We need the soft end of a forearm prosthesis' inner socket, where the limb enters. It has to seal on the skin and give as the elbow bends.

It joins a hard cup with a 1.8 mm wall, about 81 mm across outside. Measured from the hand's wrist plate and the wrist axis, the cup ends on a slanting plane from 246 mm back and 95 mm up to 281 mm back and 45 mm down. The cup's cut edge must not touch the skin. The elbow is 70 mm wide, with its crease about 265 mm back; the brim should stand up round that crease. You get the limb's scan, from which the cup is made too.

It is worn all day on sweating skin, so the material must suit lasting contact. 200 a year, every one a different shape.

No two brims are alike, so a mould would serve once. I print each from the wearer's scan in an elastic resin of about 80 Shore A that is made for lasting skin contact, then wash and cure it.

The wall is 3 mm and follows the cup's outer surface on from the joint. At the joint a tongue reaches 8 mm into the cup and is bonded there. It covers the cut edge, so only soft material meets the limb there. At an even 1.2 mm, the difference between the brim's wall and the cup's, it would end in a square step that chafes. So it slopes on the limb's side over its whole 8 mm, from 0.4 mm at its front end up to the band that seals.

Round the crease a collar stands up, rounded in front and open toward the back for the upper arm. Behind its rounded front it is 74 mm wide inside, which leaves 2 mm on each side of a 70 mm elbow; in front it is narrower and has to give. The free edge is trimmed in a rounded sweep, lower at the back.

A wall of 3 mm alone would not seal at the elbow. The collar stands 2 mm off on each side, and below it the brim is up to 79 mm wide inside, which leaves about 4.5 mm. So a band 10 mm wide just behind the joint is thickened inward all round, to stand about 1 mm inside the scanned skin. With the plain wall the brim would be about 76 mm wide inside there. The band stands 4 mm proud of that wall and leaves 67 to 69 mm, so it presses 0.5 to 1.5 mm into each side of the elbow. It slopes off behind over another 10 to 13 mm, into the 3 mm wall that gives as the elbow bends. At the crease it ends at the collar's foot, and is about 8 mm wide.

Two edges come off the printer sharp and would chafe: the free edge is square, and at the foot of the collar's front an inner corner points into the elbow's crease. After curing I grind the free edge to a radius of 1 mm on both corners and the corner in the crease to one of 3 mm, with a fine abrasive cone and a radius gauge, as on any socket's trim line. Then I smooth them and wash off the dust. That leaves the band about 6 mm of its width at the crease. The model shows the brim before this grinding.

The part in build123d (millimetres):

```python
"""Brim. The inner socket's soft end, printed from the same scan as the cup: it gives over the elbow, and a tighter band seals on the skin. Its tongue is bonded inside the cup, and covers the hard edge.
After curing, the free edge is ground to a radius of 1 on both corners, and the inner corner at the foot of the collar's front to one of 3."""

import math
from bisect import bisect
from functools import cache
from itertools import accumulate
from build123d import *

LINER = [(-348, -40.5, 40.5, 16, 83, 2.2, 46), (-331, -42.4, 42.4, 6, 80, 2.2, 38), (-318, -42.6, 42.6, -11.5, 77.5, 2.2, 31), (-304, -42.5, 42.5, -26.5, 74.6, 2.2, 25), (-291, -42.2, 42.2, -32.5, 71.7, 2.2, 21), (-279, -41.7, 41.7, -28.6, 68.8, 2.2, 19),
         (-255, -39.5, 39.5, -23.5, 61.5, 2.2, 16), (-215, -34, 34, -21.5, 54.5, 2.2, 15), (-118, -31, 31, -13, 50.5, 2.2, 19)]
LINER_WALL = 1.8
BRIM_WALL = 3
BRIM_SEAM, BRIM_LAP = [(-246, 95), (-281, -45)], 8
# The inside of tongue and band: place from the joint, and depth under the outer skin. At 7 deep the band is about 68 wide inside, for an elbow of 70; behind, it runs out into the wall.
BAND, BAND_END = [(10, 1), (0, 7), (-10, 7), (-15, 5), (-30, -1)], -26
LIP_FRONT, LIP_W, LIP_R, LIP_FOOT = -261.5, 80, 36, 36  # the collar is 74 wide inside, for an elbow of 70
LINER_TRIM = [(-250, 95), (-258, 68), (-266, 78, 8), (-283, 80, 25), (-304, 72, 30), (-324, 64, 25), (-342, 45, 20), (-343, 22, 8), (-321, 11, 4), (-336, -1), (-336, -45)]


def section(x, y0, y1, z0, z1, n, mid):
    """The outline across x: y0 to y1 wide at height mid, z0 to z1 high. n: 2 is an ellipse, 6 nearly square."""
    y, half, edges = (y0 + y1) / 2, (y1 - y0) / 2, []
    for high, power in zip((z1 - mid, z0 - mid), n if isinstance(n, tuple) else (n, n)):
        turns = [k * math.pi / 400 for k in range(401)]
        rise = [abs(math.sin(t)) ** (2 / power) if 0 < k < 400 else 0 for k, t in enumerate(turns)]
        fine = [Vector(x, y + half * math.copysign(abs(math.cos(t)) ** (2 / power), math.cos(t)), mid + high * r) for t, r in zip(turns, rise)]
        run = [0, *accumulate((b - a).length for a, b in zip(fine, fine[1:]))]
        spots = [(bisect(run, s := run[-1] * k / 12) - 1, s) for k in range(1, 12)]
        points = [fine[0], *(fine[i] + (fine[i + 1] - fine[i]) * ((s - run[i]) / (run[i + 1] - run[i])) for i, s in spots), fine[-1]]
        ways = [Vector(0, 0, way * high).normalized() * (run[-1] / 12) for way in (1, -1)]
        edges.append(Edge.make_spline(points, ways, parameters=list(range(13)), scale=False))
    return Wire(edges)


def rounded(row, depth, how):
    """Rows that close an end over depth: a "dome", or a barrel about "y"."""
    x, y0, y1, z0, z1, n, mid = row
    y, out = (y0 + y1) / 2, []
    for f in (0.12, 0.2, 0.3, 0.4, 0.5, 0.6, 0.7, 0.8, 0.87, 0.93, 0.97, 0.99, 1):
        fy = f if how == "dome" else 1
        out.append((x + depth * (1 - math.sqrt(1 - f * f)), y + (y0 - y) * fy, y + (y1 - y) * fy, mid + (z0 - mid) * f, mid + (z1 - mid) * f, n, mid))
    return out


def even(rows, count=24):
    """Rows at even steps, on curves that pass through the given ones and never overshoot them."""
    flat = [(*r[:5], *(r[5] if isinstance(r[5], tuple) else (r[5], r[5])), r[6]) for r in rows]
    steps = [math.hypot(b[0] - a[0], max(abs(v - u) for u, v in zip(a[1:5], b[1:5]))) for a, b in zip(flat, flat[1:])]
    rates = [[(v - u) / h for u, v in zip(a, b)] for a, b, h in zip(flat, flat[1:], steps)]
    slopes = [rates[0], *([2 * p * q / (p + q) if p * q > 0 else 0 for p, q in zip(a, b)] for a, b in zip(rates, rates[1:])), rates[-1]]
    out = []
    for i in range(count):
        s, k = i * sum(steps) / (count - 1), 0
        while k < len(steps) - 1 and s > steps[k]:
            s, k = s - steps[k], k + 1
        t, h = s / steps[k], steps[k]
        r = [(1 + 2 * t) * (1 - t) ** 2 * a + t * (1 - t) ** 2 * h * p + t * t * (3 - 2 * t) * b + t * t * (t - 1) * h * q for a, b, p, q in zip(flat[k], flat[k + 1], slopes[k], slopes[k + 1])]
        out.append((*r[:5], (r[5], r[6]), r[7]))
    return out


def body(rows, wall=0.0, start=None, end=None, count=24):
    """A smooth solid along x through rows; with wall, the room inside it. start, end: (depth, "dome" or "y") closes that end."""
    if wall:
        near = [(rows[max(k - 1, 0)], rows[min(k + 1, len(rows) - 1)]) for k in range(len(rows))]
        rows = [(r[0], *(r[i] + wall * math.hypot(1, (b[i] - a[i]) / (b[0] - a[0])) * (1 if i % 2 else -1) for i in range(1, 5)), *r[5:]) for r, (a, b) in zip(rows, near)]
    for way, how in ((1, start), (-1, end)):
        first, rest = (rows[0], rows[1:]) if way > 0 else (rows[-1], rows[-2::-1])
        first = (first[0] + way * (wall if how else -bool(wall)), *first[1:])
        rows = ((rounded(first, way * max(how[0] - wall, 1), how[1]) if how else [first]) + rest)[::way]
    return Solid.make_loft([section(*r) for r in even(rows, count)])


def outline(*corners):
    """A flat outline through corners (u, v) or (u, v, radius)."""
    area = sum(a[0] * b[1] - b[0] * a[1] for a, b in zip(corners, corners[1:] + corners[:1]))
    with BuildSketch() as sketch:
        Polygon(*[c[:2] for c in corners[::1 if area > 0 else -1]], align=None)
        for u, v, *radius in corners:
            if radius:
                fillet(sketch.vertices().sort_by_distance((u, v, 0))[0], radius[0])
    return sketch.sketch


def prism(sketch, plane, start, end):
    """A sketch on a plane, drawn out between two heights along the plane's normal."""
    return Solid.extrude((plane.offset(start) * sketch).face(), plane.z_dir * (end - start))


def across(sketch, y0, y1):
    """A side outline (x, z), drawn out from y0 to y1."""
    return prism(sketch, Plane.XZ, -y1, -y0)


def behind_trim(trim):
    return across(outline(*trim, (-400, trim[-1][1]), (-400, trim[0][1])), -70, 70)


def lip_outline(sunk):
    """The collar in plan: round in front, and open toward the back."""
    front, half, back = LIP_FRONT - sunk, LIP_W / 2 - sunk, LINER[0][0] - 10
    return outline((front, -half, LIP_R - sunk), (front, half, LIP_R - sunk), (back, half), (back, -half))


@cache
def liner_skin(wall=0):
    return body(LINER, wall, end=(28, "dome"))


def behind_seam_of_brim(lap=0):
    return behind_trim([(x + lap, z) for x, z in BRIM_SEAM])


def band_room():
    """The room inside the tongue and the band, through outlines on planes parallel to the joint."""
    cuts = [liner_skin(depth) & behind_seam_of_brim(place) for place, depth in BAND]
    return Solid.make_loft([cut.faces().sort_by(Axis.X)[-1].outer_wire() for cut in cuts], ruled=True)


with BuildPart() as band:  # the tongue and the band are one ring, rooted in the wall
    add(liner_skin(LINER_WALL) & behind_seam_of_brim(BRIM_LAP))
    for room in (behind_seam_of_brim(BAND_END), band_room()):
        add(room, mode=Mode.SUBTRACT)

with BuildPart() as part:
    add(liner_skin() & behind_seam_of_brim())
    add(prism(lip_outline(0), Plane.XY, LIP_FOOT, 85))  # the lip that stands up round the elbow's crease
    add(liner_skin(BRIM_WALL), mode=Mode.SUBTRACT)
    add(band.part)
    for room in (prism(lip_outline(BRIM_WALL), Plane.XY, LIP_FOOT - 1, 110), behind_trim(LINER_TRIM)):
        add(room, mode=Mode.SUBTRACT)

result = part.part
```
